Each corner of a slotted-profile trolley needs a piece between frame and caster that also ties the corner joint. Take the caster's centre as datum. It lies under the middle of a 120 mm wide end member, whose two T-slots run across at ±30 mm; a side member butts on at 60 mm, with slots running lengthwise at ±30 mm. The frame's underside is 120 mm above the floor. The caster is 105 mm high, with a 72 mm square top plate, 3 mm thick, and M6 holes on a 54 mm square. At the rear corners an M10 screw head with washer, 20 mm across and 12 mm high, hangs below the frame at the datum. One caster may carry 700 N. Eighty are needed a year.

The gap between caster and frame is 120 − 105 = 15 mm, so a 15 mm plate of 6061-T6 fills it. That also houses the 12 mm screw stack in a 24 mm through hole. All four plates have the hole, so any plate fits any corner.

The plate is 112 mm wide and 158 mm long, running 40 mm under the side member. Four M6 screws at ±45 and ±30 mm hold it to the end member, and two more, 85 mm from the datum, hold the side member: this ties the joint. Their heads are sunk 7 mm from below and lie outside the caster's top plate, so the caster can stay on.

The caster bolts into four tapped through holes, where its 16 mm screws get 13 mm of thread. Milling from plate, drilling and black anodising need no special tooling.

CAD program (CadQuery, mm):

```python
"""Caster plate."""

import cadquery as cq

CLEARANCE = {3: 3.4, 4: 4.5, 5: 5.5, 6: 6.6, 10: 11}
COUNTERBORE = {3: 6, 4: 8, 5: 10, 6: 11}


def both(size, middle=0):
    return [middle - size, middle + size]


def grid(xs, ys):
    return [(x, y) for x in xs for y in ys]


PROFILE_W = 120
SLOT_AT = PROFILE_W / 4
CASTER_PLATE_W, CASTER_PLATE_L, CASTER_PLATE_T = 112, 116, 15
CASTER_PLATE_LAP, CASTER_LAP_BOLT_Y = 42, 85  # the plate runs on under the side member and ties the corner
CASTER_BOLTS = 27
CASTER_PLATE_SCREWS = grid(both(45), both(SLOT_AT)) + grid(both(SLOT_AT), [CASTER_LAP_BOLT_Y])
CASTER_PLATE_THREADS = grid(both(CASTER_BOLTS), both(CASTER_BOLTS))
CASTER_PLATE_WAY = 24  # clears the M10 screw head and its washer

result = (
    cq.Workplane("XY")
    .moveTo(0, CASTER_PLATE_LAP / 2)
    .rect(CASTER_PLATE_W, CASTER_PLATE_L + CASTER_PLATE_LAP)
    .extrude(CASTER_PLATE_T)
    .edges("|Z")
    .chamfer(2)
    .pushPoints([(0, 0)])
    .circle(CASTER_PLATE_WAY / 2)
    .cutThruAll()
    .pushPoints(CASTER_PLATE_SCREWS)
    .circle(CLEARANCE[6] / 2)
    .cutThruAll()
    .pushPoints(CASTER_PLATE_SCREWS)
    .circle(COUNTERBORE[6] / 2)
    .cutBlind(7)
    .pushPoints(CASTER_PLATE_THREADS)
    .circle(6 / 2)
    .cutThruAll()
)
```
